The current-carrying circuit of a two-pole, 60 Hz induction rotor must give about 0.29 N m at 2,450 rpm inside a 16-slot stator. It is built into a core of 0.5 mm sheets, 43.4 mm in diameter, 40 mm long and bored 15 mm, whose openings may be shaped to suit as long as at least 0.75 mm of steel stays outside them. Thin steel discs close the rotor 5.5 mm beyond each end of the core and need backing over most of their face against water at 10 bar; the yearly need is 100,000.

Bars and end rings are die-cast straight into the core, in one shot and without joints. A380 casts well but conducts less than half as well as pure aluminium, so the bars are large.

There are 22 bars, each 7.1 mm deep, tapering from 3.5 mm wide outside to 2.3 mm inside. That taper leaves parallel steel teeth of about 2 mm. Exactly 0.75 mm of steel closes each bar in.

In a two-pole cage of 22 bars the rings carry about 3.5 times a bar's current. A bar has 19 mm² and a ring 65 mm², so both work at nearly the same density. The rings are 5.5 mm long, reach the discs and back them from radius 10.2 to 21.1 mm. Their sides taper for the die.

The bars twist 16 degrees along the core, nearly one bar pitch, which evens the pull of the stator's slots.

The part in build123d (millimetres):

```python
"""Rotor cage."""

from functools import cache
from build123d import *

STACK_L = 40
ROTOR_D = 44
CLAD_T = 0.3
BARS = 22
SKEW = 16
BAR_D, BAR_R, BAR_FOOT_D, BAR_FOOT_R = 3.5, 19.2, 2.3, 15  # deep bars between parallel-sided teeth
RING_L, RING_ID = 5.5, 19
CORE_D = ROTOR_D - 2 * CLAD_T


def outline(points):
    """A polygon; a third number rounds that corner."""
    with BuildSketch() as sketch:
        Polygon(*[p[:2] for p in points], align=None)
        for x, y, radius in (p for p in points if len(p) == 3):
            fillet(sketch.vertices().sort_by_distance((x, y, 0))[0], radius)
    return sketch.sketch


def turned(points):
    """An outline of (r, z), revolved about z."""
    with BuildPart() as part:
        with BuildSketch(Plane.XZ):
            add(outline(points))
        revolve(axis=Axis.Z)
    return part.part


@cache
def rotor_bars():
    head, foot = BAR_D / 2, BAR_FOOT_D / 2
    with BuildSketch() as bar:
        with BuildLine():
            ThreePointArc((BAR_R, -head), (BAR_R + head, 0), (BAR_R, head))
            Line((BAR_R, head), (BAR_FOOT_R, foot))
            ThreePointArc((BAR_FOOT_R, foot), (BAR_FOOT_R - foot, 0), (BAR_FOOT_R, -foot))
            Line((BAR_FOOT_R, -foot), (BAR_R, -head))
        make_face()
    skewed = Solid.extrude_linear_with_rotation(bar.face(), (0, 0, 0), (0, 0, STACK_L), SKEW)
    return [place * skewed for place in PolarLocations(0, BARS).local_locations]


def end_rings():
    """They back the end discs against the water's pressure."""
    return [turned([(RING_ID / 2, z), (CORE_D / 2 - 0.1, z), (CORE_D / 2 - 0.3, z + rise, 0.3), (RING_ID / 2 + 0.4, z + rise, 0.3)]) for z, rise in ((0, -RING_L), (STACK_L, RING_L))]


with BuildPart() as cage:
    add(rotor_bars())
    add(end_rings())

result = cage.part
```
